Two gear rooms in a robot's wrist each have a round opening that must be closed, and the closure also supports the end of a 15 mm shaft.

With z = 0 at the cap's outer face and z outward, the housing has a 68 mm bore with a shoulder at z = −12. An O-ring groove lies halfway along, and a groove for a 68 mm circlip, 2.5 mm thick, lies just outside z = 0. The circlip's lugs reach in to a radius of 28 mm. The shaft's ball bearing, 28 × 7 mm, sits from z = −11 to −4. Gears push the shaft sideways with up to 2.2 kN and outward with 0.6 kN.

Old grease must be let out here through an M10 × 1 port, and fitters have to get the cap out again past the O-ring's grip. That makes 3,000 a year.

The part is round throughout, so it is turned from aluminium bar, tapped and painted. The load is small: 2,200 N on a seat of 28 × 7 mm is 11 MPa.

The outside is 67.9 mm, an easy fit in the 68 mm bore, and 12 mm long, so it covers the O-ring and fills the space up to the circlip. The bearing's seat is 27.98 mm, a light press fit. Behind it a 22 mm recess keeps the inner ring and the shaft's end from rubbing.

A boss, 36 mm across and 8 mm high, stands in the middle, well inside the circlip's lugs. It gives the M10 × 1 thread enough length. The hole goes through to the bearing, so old grease leaves by it. With its plug removed, the same thread takes a puller, and no second hole is needed.

CAD program (OpenSCAD, mm):

```openscad
// Bearing cap.

$fn = 180;

LEAD_IN = 0.8;  // chamfer at bores, spigots and shaft ends
PRESS = 0.02;  // interference of a bearing's outer ring, and of a locating pin
SLIP = 0.05;  // play of spigots in their bores

BEVEL_ROOM_D = 68;
CAP_LENGTH = 12;

CAP_PORT = 8;  // the outlet for old grease; its thread also takes a puller
PORT_D = 10;
PORT_DEPTH = 13;

SPIGOT_D = BEVEL_ROOM_D - 2 * SLIP;
BOSS_D = 36;
SEAT_D = 28 - PRESS;
SEAT_END = -4;
RELIEF_D = 22;
RELIEF_END = -2;

eps = 0.01;

// A cylinder from z = start to z = end, with a lead-in at either end;
// a negative lead-in widens the end, as at the mouth of a bore.
module land(d, start, end, first = 0, last = 0) {
    r = d / 2;
    rotate_extrude()
        polygon([
            [0, start],
            [r - first, start],
            [r, start + abs(first)],
            [r, end - abs(last)],
            [r - last, end],
            [0, end]
        ]);
}

// The mouth of a bore, carried on below its face along the same cone.
module bore_mouth(d, z) {
    translate([0, 0, z - eps])
        cylinder(h = LEAD_IN + eps, r1 = d / 2 + LEAD_IN + eps, r2 = d / 2);
}

difference() {
    union() {
        land(SPIGOT_D, -CAP_LENGTH, 0, LEAD_IN, LEAD_IN);
        land(BOSS_D, -1, CAP_PORT, 0, LEAD_IN);
    }

    // bearing seat
    bore_mouth(SEAT_D, -CAP_LENGTH);
    translate([0, 0, -CAP_LENGTH - eps])
        cylinder(h = CAP_LENGTH + SEAT_END + eps, d = SEAT_D);

    // relief behind the bearing
    bore_mouth(RELIEF_D, SEAT_END);
    translate([0, 0, SEAT_END - eps])
        cylinder(h = RELIEF_END - SEAT_END + eps, d = RELIEF_D);

    // tapped port
    translate([0, 0, CAP_PORT - PORT_DEPTH])
        cylinder(h = PORT_DEPTH + eps, d = PORT_D);
}
```
